Three markers carry a hopping toy robot, and each hop pushes a nib sideways with an estimated 6 N, about 48 mm below this piece. It lies against the main plate's underside and must keep the markers upright. We need 1,000 a year, for indoor use.

From the robot's centre, x right and y to the rear:

- Marker collars, 13.3 mm across, on a 65 mm radius at -30, 90 and 210 degrees.
- A tongue 14 × 3 mm comes down at y = -10. A key 6.8 mm wide runs through it and ends at y = -7.5.
- A post's head, 22 × 3 mm and 3 mm deep, sits at y = 31.5 and must end flush.
- The main plate's window, 42 × 17 mm at y = 15.5, needs a floor.
- A pad of two 3 mm MDF layers is glued underneath. The battery holder's two 3 mm wood screws come up through it at (±7.4, 26), and their points end 1.5 mm inside this piece.
- A switch body, 13.4 × 8.4 mm, hangs at radius 43, -30 degrees, long side along the radius.
- Leads pass left of x = -30, near y = -2 and -12. Two more pass through a 4 mm hole in the main plate at (23, -9).

The collars need closed holes, because a hole that can spring open would let a marker lean. I cut one plate from 3 mm MDF by laser, with a ring at each marker. The bore is 13.2 mm, a push fit on the 13.3 mm collar, and the wall is 2.6 mm.

The rings only help if they sit true under the main plate's holes. A fork 14.2 mm wide straddles the tongue at the front, and a slot of 22.2 × 3.2 mm takes the post's head at the rear. Together they place the plate without measuring. Board and head are both 3 mm, so the head ends flush. The fork's floor at y = -7 leaves the key 0.5 mm.

The middle is solid, so it closes the window. Ribs run to the front rings along the outer side of the arms, which leaves the leads free and passes the switch by about 2 mm. Beside the fork the front edge stands back at y = -5, 2 mm clear of the lead hole. Holes of 2.2 mm clear the screws' points, which are at most 1.4 mm thick here; the threads hold in the pad, not in this plate.

The model, in CadQuery:

```python
"""Under plate."""

import math
import cadquery as cq

BOARD = 3  # set to each batch as measured
PLAY = 0.2  # in the fork and the slot; glue fills it
SLOT = BOARD + PLAY
MARKER_CIRCLE = 65  # radius
GREEN_AT = -30
BROWN_AT = 90
UNDER_FRONT = [(12, -12), (12, -5), (30, -5), (30, 13), (47, -14)]  # its right half, up to the front ring
UNDER_SIDE = [(36, 12), (12, 56)]  # from the front ring to the rear one
UNDER_R, FORK_Y = 4, -7
RING_BORE, RING_R = 13.2, 9.2  # closed rings under the main plate's holes keep the markers upright
FRONT_RING_ARC, REAR_RING_FROM = (180, 395), 15
POST_W = 14
POST_Y = 31.5
POST_R = 1
POST_HEAD_W = 22
HOLDER_Y = 26
CELL_PITCH = 14.8
PILOT_D = 2.2
SCREWS = [(side * CELL_PITCH / 2, HOLDER_Y) for side in (-1, 1)]  # where the battery holder's screws come up


def polar(radius, angle, centre=(0, 0)):
    return (
        centre[0] + radius * math.cos(math.radians(angle)),
        centre[1] + radius * math.sin(math.radians(angle)),
    )


def corner(point):
    return cq.selectors.NearestToPointSelector((*point, BOARD / 2))


green, brown = polar(MARKER_CIRCLE, GREEN_AT), polar(MARKER_CIRCLE, BROWN_AT)
plate = (
    cq.Workplane("XY")
    .moveTo(*polar(RING_R, FRONT_RING_ARC[0], green))
    .threePointArc(
        polar(RING_R, sum(FRONT_RING_ARC) / 2, green),
        polar(RING_R, FRONT_RING_ARC[1], green),
    )
    .polyline([*UNDER_SIDE, polar(RING_R, REAR_RING_FROM, brown)], includeCurrent=True)
    .threePointArc(
        polar(RING_R, (REAR_RING_FROM + BROWN_AT) / 2, brown),
        (0, brown[1] + RING_R),
    )
    .polyline([(0, UNDER_FRONT[0][1]), *UNDER_FRONT], includeCurrent=True)
    .close()
    .extrude(BOARD)
    .edges(corner(UNDER_FRONT[2]))
    .fillet(UNDER_R)
    .edges(corner(UNDER_FRONT[0]))
    .fillet(POST_R)
    .mirror("YZ", union=True)
)

plate = plate.cut(
    cq.Workplane("XY")
    .polarArray(MARKER_CIRCLE, GREEN_AT, 360, 3)
    .circle(RING_BORE / 2)
    .extrude(BOARD)
)
# a fork on the tongue sets the rings under the holes
plate = plate.cut(
    cq.Workplane("XY")
    .moveTo(0, FORK_Y - POST_W / 2)
    .rect(POST_W + PLAY, POST_W)
    .extrude(BOARD)
)
# takes the tie post's head flush
plate = plate.cut(
    cq.Workplane("XY")
    .moveTo(0, POST_Y)
    .rect(POST_HEAD_W + PLAY, SLOT)
    .extrude(BOARD)
)
plate = plate.cut(
    cq.Workplane("XY").pushPoints(SCREWS).circle(PILOT_D / 2).extrude(BOARD)
)

result = plate
```
